A robot's tool shaft, 25 mm thick, is turned by a spline nut, and this pulley drives that nut from a 22-tooth pulley on a gearbox that gives 4.14 N m, and twice that at a start; the shaft needs 8.83 N m. The belt is HTD 5M, 15 mm wide, and bears 535 N. Measured from the nut's upper end face, the nut offers a Ø43.5 round and four M5 threads on Ø36, 8 mm deep; six fixed screw heads, Ø7 on Ø64, reach to 4 mm below that face, and other turning parts begin 19 mm above it. It runs under a cover, 800 a year.

The torque asks for a ratio of 8.83/4.14 = 2.13, or 47 teeth. I take 48, on a pitch radius of 38.2 mm. At a start the nut sees 18 N m, so the belt pulls 473 N of its 535.

It is turned from 6061 and the tooth spaces are milled. A Ø43.5 seat, 5 mm deep, centres it on the nut. The hub round that seat is Ø52, so it passes inside the fixed screw heads, and the Ø81 flange stops 2 mm above them.

The toothed face is 17 mm high for the 15 mm belt, 2 mm short of the parts above. Screw heads on top would hit them, so the middle is dished to Ø62 and leaves a 10 mm web. M5 x 16 screws then reach 6 mm into the nut, and their heads stay below the rim. The only flange is underneath, where it keeps the belt from sinking. A 27 mm bore clears the shaft.

The part in build123d (millimetres):

```python
"""Roll nut pulley."""

import math
from types import SimpleNamespace as Sizes
from build123d import *

DOWN = (Align.CENTER, Align.CENTER, Align.MAX)
FLIP = Rot(0, 180, 0)


def circle_of(pcd, angles):
    return [(pcd / 2 * math.cos(math.radians(a)), pcd / 2 * math.sin(math.radians(a))) for a in angles]


CLEAR = {3: 3.4, 4: 4.5, 5: 5.5, 6: 6.6, 8: 9}
LEAD_IN = 0.5
DIAGONALS = range(45, 360, 90)
NUT = Sizes(body=56, flange=72, spigot=43.5, tail=39, depths=(8, 14, 38), spline=67, screw=55, screws=circle_of(64, range(0, 360, 60)), pulley=circle_of(36, DIAGONALS), pulley_deep=8, collar=11)
BELT = Sizes(pitch=5, wide=15, back=1.6, pitch_line=0.57, face=17, flange=2, rim=3)
GROOVE = Sizes(deep=2.2, bottom=1.6, tip=0.48, flare=7)  # HTD 5M: depth, radii of the bottom and of the tooth's tip, angle of each flank
ROLL_TEETH = (22, 48)
PULLEY_BORE = 27
PULLEY_WEB = 10
SPIGOT_DEEP = 5


def on(points, z):
    return [Pos(x, y, z) for x, y in points]


def under(points, z):
    return [Pos(x, y, z) * FLIP for x, y in points]


def sink(d, deep):
    Cylinder(d / 2, deep, align=DOWN, mode=Mode.SUBTRACT)


def seat(d, deep):
    """A bore with its lead-in."""
    sink(d, deep)
    Cone(d / 2, d / 2 + LEAD_IN, LEAD_IN, align=DOWN, mode=Mode.SUBTRACT)


def turned(profile):
    """Revolves a closed outline of (diameter, z) about Z."""
    with BuildSketch(Plane.XZ) as section:
        Polygon(*[(d / 2, z) for d, z in profile], align=None)
    revolve(section.sketch, Axis.Z)


def tip_d(teeth):
    return round(teeth * BELT.pitch / math.pi - 2 * BELT.pitch_line, 2)


def flange_d(teeth):
    return round(tip_d(teeth) + 2 * BELT.rim)


def groove_path(teeth):
    """One pitch of a pulley, clockwise from tooth to tooth past the groove on +X: its start, and each end with its radius (negative turns clockwise, 0 is straight)."""
    tips = tip_d(teeth) / 2
    along, across = (Vector(*p) for p in circle_of(2, (GROOVE.flare, GROOVE.flare + 90)))
    low = Vector(tips - GROOVE.deep + GROOVE.bottom, 0) + across * GROOVE.bottom
    high = low + along * (math.sqrt((tips - GROOVE.tip) ** 2 - (low.dot(across) + GROOVE.tip) ** 2) - low.dot(along))
    top, land = (high + across * GROOVE.tip).normalized() * tips, Vector(*circle_of(2 * tips, [180 / teeth])[0])
    other = lambda p: Vector(p.X, -p.Y)
    return land, [(top, -tips), (high, -GROOVE.tip), (low, 0), (other(low), GROOVE.bottom), (other(high), 0), (other(top), -GROOVE.tip), (other(land), -tips)]


def grooves(teeth):
    """Leaves the teeth standing from z = 0 over the face."""
    start, moves = groove_path(teeth)
    with BuildLine(mode=Mode.PRIVATE) as pitch:
        for (a, _), (b, radius) in zip([(start, 0), *moves], moves):
            RadiusArc(a, b, -radius) if radius else Line(a, b)
    with BuildSketch() as plan:
        Circle(flange_d(teeth))
        make_face([edge.rotate(Axis.Z, 360 * k / teeth) for k in range(teeth) for edge in pitch.edges()], mode=Mode.SUBTRACT)
    extrude(plan.sketch, BELT.face, mode=Mode.SUBTRACT)


ROLL_NUT_HUB = 52
ROLL_NUT_DISH = 62


def pulley_outline(teeth):
    return [(flange_d(teeth), -BELT.flange), (flange_d(teeth), BELT.face)]


with BuildPart() as pulley:
    turned([(PULLEY_BORE, -SPIGOT_DEEP), (ROLL_NUT_HUB, -SPIGOT_DEEP), (ROLL_NUT_HUB, -BELT.flange), *pulley_outline(ROLL_TEETH[1]), (ROLL_NUT_DISH, BELT.face), (ROLL_NUT_DISH, PULLEY_WEB), (PULLEY_BORE, PULLEY_WEB)])
    with Locations(under([(0, 0)], -SPIGOT_DEEP)):
        seat(NUT.spigot, SPIGOT_DEEP)
    grooves(ROLL_TEETH[1])
    with Locations(on(NUT.pulley, PULLEY_WEB)):
        sink(CLEAR[5], PULLEY_WEB)

result = pulley.part
```
